We want a cover over the weighing cell of a balance that also works as an overload stop and a cage. Origin on the chassis top under the pan's centre; x right, y rearward, z up, mm.

The chassis offers M3 threads at (±79, -100) and (±79, 36). The cell reaches z 54.1 and x ±66.5. A loose 0.95 kg cylinder, 38 across and 136 long, lies along x at y 30, z 35, its necks in two open-topped notches with 45° flanks; a 20 g knock throws it with 186 N, and it must not travel more than about 2 mm.

The pan's hub, 28 across, passes down at (0, 0). Four M4 screws on the pan's carrier, at (±58, ±54), are set just above this part; one may press with 300 N. Two adjusters at (±62, -87.5) need a 2.5 mm hex key from above.

The housing's ceiling is at z 58.5. Behind y 55, outboard of x ±60, wheel housings and studs rise to z 15. Quantity: 3,000 a year.

One bent sheet can do all three jobs: a roof, two walls and two outward lips for the screws. I take 1.52 mm galvanised steel, laser-cut and bent, which needs no press tool of its own at 3,000 a year.

Inside it measures 140 x 55.6 mm. That leaves the cylinder 2 mm at each end and 1.6 mm above, so it meets steel before it gathers speed. To move forward or back it must climb its notches' 45° flanks, so the roof stops it after 1.6 mm that way too. The roof's top is at z 57.1, 1.4 mm under the housing.

The overload screws come down 12 mm inside the walls, so their 300 N passes into the walls after a short stretch of roof. The roof runs back to y 59 to lie under the rear pair. The lips and the walls' feet stop at y 48, ahead of the wheel housings, and the rear edge slants out above them.

A 34 mm hole leaves the hub 3 mm all round, and two 5 mm holes admit the hex key.

The part in CadQuery (millimetres):

```python
"""Shield. Screens the cell, cages the weight, and takes the overload screws close to its walls."""

import cadquery as cq

HUB_HOLE = 34
GAUGE = 1.52
BEND_R = 1.6
SHIELD_X, SHIELD_Y, SHIELD_H, SHIELD_LIP, SHIELD_EAVE = 70, (-112, 48), 55.6, 83, 59
SHIELD_SCREWS = [(s * 79, y) for y in (-100, 36) for s in (-1, 1)]
FLEX_PITCH = 12
GUIDE_FRONT = (31.5, -81.5)
TRIM_SCREW_X = 62
TRIM_Y = GUIDE_FRONT[1] - FLEX_PITCH / 2
TRIM_SCREWS = [(s * TRIM_SCREW_X, TRIM_Y) for s in (-1, 1)]

x, top, (front, rear) = SHIELD_X + GAUGE, SHIELD_H + GAUGE, SHIELD_Y
outer_r = BEND_R + GAUGE

# Half of the bent sheet, from the middle of the top to the lip and back, then mirrored
shield = (
    cq.Workplane("XZ", origin=(0, SHIELD_EAVE, 0))
    .moveTo(0, top)
    .lineTo(x - outer_r, top)
    .tangentArcPoint((outer_r, -outer_r))
    .lineTo(x, GAUGE + BEND_R)
    .tangentArcPoint((BEND_R, -BEND_R))
    .lineTo(SHIELD_LIP, GAUGE)
    .lineTo(SHIELD_LIP, 0)
    .lineTo(x + BEND_R, 0)
    .tangentArcPoint((-outer_r, outer_r))
    .lineTo(SHIELD_X, SHIELD_H - BEND_R)
    .tangentArcPoint((-BEND_R, BEND_R))
    .lineTo(0, SHIELD_H)
    .close()
    .extrude(SHIELD_EAVE - front)
    .mirror("YZ", union=True)
)

# Its outline from the side
side = (
    cq.Workplane("YZ", origin=(-90, 0, 0))
    .polyline([(front, -1), (rear, -1), (rear, 10), (SHIELD_EAVE, 40), (SHIELD_EAVE, top), (front, top)])
    .close()
    .extrude(180)
    .edges("|X")
    .filter(lambda e: 5 < e.Center().z < 45)
    .fillet(5)
)
shield = shield.intersect(side)

for places, d in ((SHIELD_SCREWS, 3.6), (TRIM_SCREWS, 5), ([(0, 0)], HUB_HOLE)):
    shield = shield.cut(cq.Workplane("XY").pushPoints(places).circle(d / 2).extrude(top))

result = shield
```
